- Guides the light of one infrared emitter out of a small obstacle sensor and keeps it from the receiver inside.
- Datum: a flat plane that touches the housing's outer face at the port; depths run inward along the port's axis. The face is curved, and lies 0.3 mm deep at the port's left and right edges.
- Port: 5.6 mm across for the first 0.6 mm, then 5.2 mm, open to the inside.
- Emitter: a 3 mm LED on the axis. Its tip is 1.6 mm deep and its 3.8 mm flange starts 5.8 mm deep.
- The rim shows from outside and should look finished.
- No load beyond fingers and dust.
- Two per product, 300,000 a year.

An LED also leaks light sideways, so the tube covers it from the port back to 0.1 mm short of its flange. Black ABS with a wall of about 1 mm stops that light cheaply.

The bore is 3.05 mm at the rear, a close slip over the LED, and opens gently toward the front for draft. Ahead of the LED it flares to 3.4 mm.

A 5.5 mm flange seats in the port's wider mouth. It sets the depth and hides the edge of the hole. Its front is 0.15 mm deep, but the housing curves away, so the rim stands about 0.15 mm proud at its left and right. A knock can meet it there first, and presses the flange onto its seat. The inner end is chamfered to find the port, and glue holds the tube there.

The model, in FreeCAD:

```python
"""End tube."""

import math
import FreeCAD as App
import Part
from FreeCAD import Vector

LEAD_IN = 0.3
RIB_DRAFT = 0.6
TURRET_PLAN = (17, 13.7, 2.2)
PORT_RING = 5.6
PORT_BORE = 3.4
EMITTER_X = 10.2
TUBE_D, TUBE_BORE, TUBE_SUNK, TUBE_SEAT = 5.15, 3.05, 0.15, 0.6  # a black tube runs from each port back over its emitter


def tan(degrees):
    return math.tan(math.radians(degrees))


mouth = TURRET_PLAN[0]
emitter = EMITTER_X

end = emitter + 1.1 - mouth
points = [
    Vector(PORT_BORE / 2, 0, -TUBE_SUNK),
    Vector(TUBE_BORE / 2 - (end + TUBE_SEAT) * tan(RIB_DRAFT), 0, -TUBE_SEAT),
    Vector(TUBE_BORE / 2, 0, end),
    Vector(TUBE_D / 2 - 0.2, 0, end),
    Vector(TUBE_D / 2 + (end + TUBE_SEAT) * tan(RIB_DRAFT), 0, end + LEAD_IN),
    Vector(TUBE_D / 2, 0, -TUBE_SEAT),
    Vector(PORT_RING / 2 - 0.05, 0, -TUBE_SEAT),
    Vector(PORT_RING / 2 - 0.05, 0, -TUBE_SUNK),
]
profile = Part.Face(Part.makePolygon(points + points[:1]))
part = profile.revolve(Vector(0, 0, 0), Vector(0, 0, 1), 360)

result = part
Part.show(result)
```
